When a chain hoist lifts, slack links leave the sheave and can stick in it. They would then be carried round underneath and jam. This part peels them out.

Radii are from the sheave's axis, widths are centred on the chain's plane:
- The sheave is 84 mm across. Its central groove is 11 mm wide and 37 mm in diameter at the bottom.
- Upright links, of 9 mm wire, fill the groove and stand from 19.4 to 50.2 mm in radius.
- The side plates are 6 mm thick and 50 mm apart. Each has a radial slot, 6.4 mm wide, from 49.4 to 64.6 mm.
- Covers lie on the plates' outer faces.

The sheave turns both ways. No chain should pass this place, so only a sticking link presses on the part. Dirt and water come in with the chain. 6,000 a year.

A stuck link has to meet something solid inside the groove, so a flat nose reaches in radially. It is 9 mm wide, which leaves 1 mm on each side, and ends at 20.5 mm, 2 mm above the groove's bottom. An upright link extends inward to 19.4 mm, so it cannot slip under the nose.

Outside the sheave the plate widens to 49.6 mm, nearly the whole distance between the side plates. This wide part begins at 44 mm, 2 mm clear of the sheave's rim. A 14 mm long tab on each side enters a slot and holds the part against tipping when a link pushes. Once the side plates are closed it cannot come out, so it needs no fasteners.

All of this lies in one plane, so the part is simply blanked from 6 mm S355, tumbled and zinc plated. It is the same on both faces and works in either direction of turning.

CAD program (FreeCAD, mm):

```python
"""Stripper."""

import math
import FreeCAD as App
import Part
from FreeCAD import Vector

GAP = 25
PLATE = 6
SIDE = GAP + PLATE
SHEAVE_D = 84
GROOVE_D = 37
STRIPPER_TAB = (50, 64)


def both(half, across="x"):
    """Corners on one side of an axis, and their mirror images."""
    other = [(x, -y, *r) if across == "x" else (-x, y, *r) for x, y, *r in half]
    return [*half, *(c for c in other[::-1] if c not in half)]


def outline(corners):
    """A polygon of corners (x, y) or (x, y, radius)."""
    points, arcs, ends = [Vector(c[0], c[1], 0) for c in corners], [], []
    for corner, before, at, after in zip(corners, points[-1:] + points, points, points[1:] + points):
        a, b, radius = (before - at).normalize(), (after - at).normalize(), sum(corner[2:])
        half = a.getAngle(b) / 2
        cut = radius / math.tan(half)
        start, end = at + a * cut, at + b * cut
        ends.append((start, end))
        if radius:
            middle = at + (a + b).normalize() * (radius / math.sin(half) - radius)
            arcs.append([Part.Arc(start, middle, end).toShape()])
        else:
            arcs.append([])
    edges = []
    for arc, a, b in zip(arcs, ends, ends[1:] + ends):
        edges += arc
        if (a[1] - b[0]).Length > 1e-6:
            edges.append(Part.LineSegment(a[1], b[0]).toShape())
    return Part.Face(Part.Wire(edges))


STRIPPER_RIM = both([(GROOVE_D / 2 + 2, 4.5, 3), (SHEAVE_D / 2 + 2, 4.5, 1.5), (SHEAVE_D / 2 + 2, GAP - 0.2, 3), (STRIPPER_TAB[0], GAP - 0.2),
                     (STRIPPER_TAB[0], SIDE - 0.2, 2), (STRIPPER_TAB[1], SIDE - 0.2, 2), (STRIPPER_TAB[1], GAP - 0.2), (70, GAP - 0.2, 3)])

result = outline(STRIPPER_RIM).extrude(Vector(0, 0, PLATE))
Part.show(result)
```
